Nine M8 cap screws clamp an aluminium robot link to its gearbox, and their heads would sink into the casting. Design what goes between heads and link.

The screws stand on a 70 mm circle in three groups, centred at 60°, 180° and 300°, with 26° from screw to screw within a group. Heads are 13 mm across. Each screw is tightened to about 27 kN, and the cast aluminium should see no more than 200 MPa. The joint turns back and forth with peaks of 612 N m.

The link has a machined round face of 90 mm diameter, concentric with the circle. Its hub is 18 mm thick there. The screws are 35 mm long and need at least 12 mm of thread in the gearbox, so up to 5 mm is left for your part. Grease and shop dust are about. Quantity: 300 a year.

Directly under a 13 mm head with a 9 mm hole, 27 kN presses with 27,000/69 = 390 MPa, nearly twice the limit. Loose washers don't solve it: neighbouring screws are 2×35×sin 13° = 15.7 mm apart, and a standard M8 washer is 16 mm wide.

One ring under all nine heads does. It is 4 mm thick, which leaves 35 − 18 − 4 = 13 mm of thread. Spreading at 30° through 4 mm, each head's load reaches a circle of about 17.6 mm, or 180 mm². Neighbouring circles overlap a little, so the mean pressure falls to about 155 MPa.

The ring measures 89 mm outside and 51 mm inside. It fits the 90 mm face and keeps 3 mm of metal beyond the heads on both sides. C45 steel takes the pressure under the heads without denting. Laser cutting gives outline and holes in one pass, and blackening is enough in a greasy place.

The part in CadQuery (millimetres):

```python
"""Elbow bolt ring."""

import math
import cadquery as cq

CLEAR = {3: 3.4, 4: 4.5, 5: 5.5, 6: 6.6, 8: 9, 10: 11}

OUT_CIRCLE = 70
OUT_SCREW = 8
PLANETS = 3
OUT_SPREAD = 26
BOLT_RING = (17, 4)


def polar(radius, angle):
    return radius * math.cos(math.radians(angle)), radius * math.sin(math.radians(angle))


def carrier_spots(out_circle):
    return [polar(out_circle / 2, 360 * (k + 0.5) / PLANETS + OUT_SPREAD * n) for k in range(PLANETS) for n in (-1, 0, 1)]


def bolt_ring(out_circle, out_screw, thickness):
    """Spreads the carrier bolts' preload on the aluminium."""
    return (
        cq.Workplane("XY")
        .circle((out_circle + BOLT_RING[0]) / 2 + 1)
        .circle((out_circle - BOLT_RING[0]) / 2 - 1)
        .pushPoints(carrier_spots(out_circle))
        .circle(CLEAR[out_screw] / 2)
        .extrude(thickness)
    )


thickness = BOLT_RING[1]

result = bolt_ring(OUT_CIRCLE, OUT_SCREW, thickness)
```
